Carries the two jaws of a small electric gripper; 1,000 a year, dry rooms, greased. Datum: centre of its base, x along the jaws' travel.
- Jaws: sliders 16.4 mm wide, from z = 3.8 to 8.5, each moving 8 mm. Their outer ends, with a 0.5 mm end plate, reach x = ±28.5.
- They run on crossed rollers, 2 mm in diameter, centred at y = ±8.7, z = 6.25, which need 90° tracks. The strips go in from the ends.
- Load: 45 N along x at z = 23 on each jaw, driven by a pin at z = 2.5.
- Through the base pass each jaw's lug, 6.6 x 6 mm, and its 2.5 mm thick lever. The lug's inner face must stop at x = ±5.
- Housing below: M2.5 at (±18, ±6.3), dowels of 2.5 mm at (13, 6.3) and (−13, −6.3).
- Two springs, 3 mm across, press up at (5.9, 5.9) and (−5.9, −5.9); their tops lie at z = 1.

The jaw's load and its drive are 20.5 mm apart, so the rollers carry a moment of 45 x 20.5 = 920 N mm. Spread over about 8 mm of roller row and two strips, that puts some 80 N on a roller, or roughly 1,800 N/mm² on the 0.9 mm of track width that bears it. The tracks must be hard, so the guide is 420 stainless: milled soft, induction hardened at the walls, then ground on the base and from there on the raceways.

It is a U, 57 x 25 x 8.5 mm. The walls are 3.3 mm thick and keep 2.4 mm behind the root of each vee. A 0.6 mm relief in the root gives the grinding wheel its run-out, and cones at the ends lead the rollers in.

Two windows of 16 x 6.4 mm pass lugs and levers. Their inner ends, at x = ±5, are the closed stops. The base is 3.5 mm thick, and its screw heads sit in 1.6 mm seats, below the sliders. Seats 1 mm deep underneath centre the springs.

CAD program (CadQuery, mm):

```python
"""Guide."""

import math
import cadquery as cq

LEAD_IN = 0.3
EDGE_BREAK = 0.2
PIVOT_X = 13
LEVER_SLOT_W = 6.4
GUIDE_L, GUIDE_W, GUIDE_H = 57, 25, 8.5
SIDE_GROOVE_R, SIDE_GROOVE_DEPTH = 0.75, 0.45
CHANNEL_W, CHANNEL_R, FLOOR_H, WINDOW_L, WINDOW_R = 18.4, 0.5, 3.5, 16, 1.3
GUIDE_SCREW_X, GUIDE_SCREW_Y, GUIDE_HOLE, GUIDE_SEAT_D, GUIDE_SEAT_H = 18, 6.3, 2.9, 5, 1.6
GUIDE_DOWEL_HOLE = 2.53
GUIDE_SCREWS = [(sx * GUIDE_SCREW_X, sy * GUIDE_SCREW_Y) for sx in (-1, 1) for sy in (-1, 1)]
GUIDE_DOWELS = [(s * PIVOT_X, s * GUIDE_SCREW_Y) for s in (-1, 1)]
ROLLER_D = 2
RACE_DROP = 2.25
SLIDER_W = 16.4
RACE_MOUTH_D, RACE_MOUTH_ANGLE = 3, 60  # leads the rollers in and lifts the jaw onto them
RACE_RELIEF = 0.6  # run-out for the grinding wheel
RACE_Y = (CHANNEL_W + SLIDER_W) / 4
ROLLER_PRELOAD = 0.002  # set by choosing the roller strips' grade to suit the ground raceways
VEE = (ROLLER_D - ROLLER_PRELOAD) / math.sqrt(2)  # from a roller's centre to the root of its groove
SPRING_PLAY = 0.2
TAKE_UP_PLACES, TAKE_UP_SEAT_H = [(s * 5.9, s * 5.9) for s in (1, -1)], 1
TAKE_UP_SPRING_D = 3
ON_FACE = (True, True, False)


def rims(part, *diameters):
    """The round edges of these diameters on the underside."""
    circles = part.faces("<Z").edges("%CIRCLE")
    return circles.filter(lambda e: any(abs(2 * e.radius() - d) < 0.01 for d in diameters))


def raceway_mouth(end, y):
    """The cone that a raceway's lead-in takes away at one end of the guide."""
    depth = RACE_MOUTH_D / 2 / math.tan(math.radians(RACE_MOUTH_ANGLE / 2))
    return cq.Solid.makeCone(
        RACE_MOUTH_D / 2,
        0,
        depth,
        cq.Vector(end * GUIDE_L / 2, y, GUIDE_H - RACE_DROP),
        cq.Vector(-end, 0, 0),
    )


seat = TAKE_UP_SPRING_D + SPRING_PLAY
races = [(s * RACE_Y, GUIDE_H - RACE_DROP) for s in (-1, 1)]
side_grooves = [(s * (GUIDE_W / 2 + SIDE_GROOVE_R - SIDE_GROOVE_DEPTH), GUIDE_H / 2) for s in (-1, 1)]
end_face = cq.Workplane("YZ", origin=(-GUIDE_L / 2, 0, 0))

channel = (
    cq.Workplane("XY", origin=(0, 0, FLOOR_H))
    .box(GUIDE_L, CHANNEL_W, GUIDE_H, centered=ON_FACE)
    .edges("|X")
    .fillet(CHANNEL_R)
)
windows = (
    cq.Workplane("XY")
    .pushPoints([(-PIVOT_X, 0), (PIVOT_X, 0)])
    .box(WINDOW_L, LEVER_SLOT_W, FLOOR_H, centered=ON_FACE)
    .edges("|Z")
    .fillet(WINDOW_R)
)

guide = (
    cq.Workplane("XY")
    .box(GUIDE_L, GUIDE_W, GUIDE_H, centered=ON_FACE)
    .edges("#Z")
    .chamfer(EDGE_BREAK)
    .cut(channel)
    # The two vees that face each other round a roller, with their reliefs
    .cut(end_face.pushPoints(races).polygon(4, 2 * VEE).extrude(GUIDE_L))
    .cut(end_face.pushPoints(races).rect(2 * VEE, RACE_RELIEF).extrude(GUIDE_L))
    .cut(end_face.pushPoints(side_grooves).circle(SIDE_GROOVE_R).extrude(GUIDE_L))
)
for end in (-1, 1):
    for s in (-1, 1):
        guide = guide.cut(cq.Workplane(obj=raceway_mouth(end, s * RACE_Y)))

screw_seats = (
    cq.Workplane("XY", origin=(0, 0, FLOOR_H - GUIDE_SEAT_H))
    .pushPoints(GUIDE_SCREWS)
    .circle(GUIDE_SEAT_D / 2)
    .extrude(GUIDE_H)
)
guide = (
    guide
    # The inner ends of the windows stop the jaws' lugs
    .cut(windows)
    .cut(cq.Workplane("XY").pushPoints(GUIDE_SCREWS).circle(GUIDE_HOLE / 2).extrude(FLOOR_H))
    .cut(screw_seats)
    .cut(cq.Workplane("XY").pushPoints(GUIDE_DOWELS).circle(GUIDE_DOWEL_HOLE / 2).extrude(GUIDE_H))
    .cut(cq.Workplane("XY").pushPoints(TAKE_UP_PLACES).circle(seat / 2).extrude(TAKE_UP_SEAT_H))
)
guide = rims(guide, GUIDE_DOWEL_HOLE, seat).chamfer(LEAD_IN)

result = guide
```
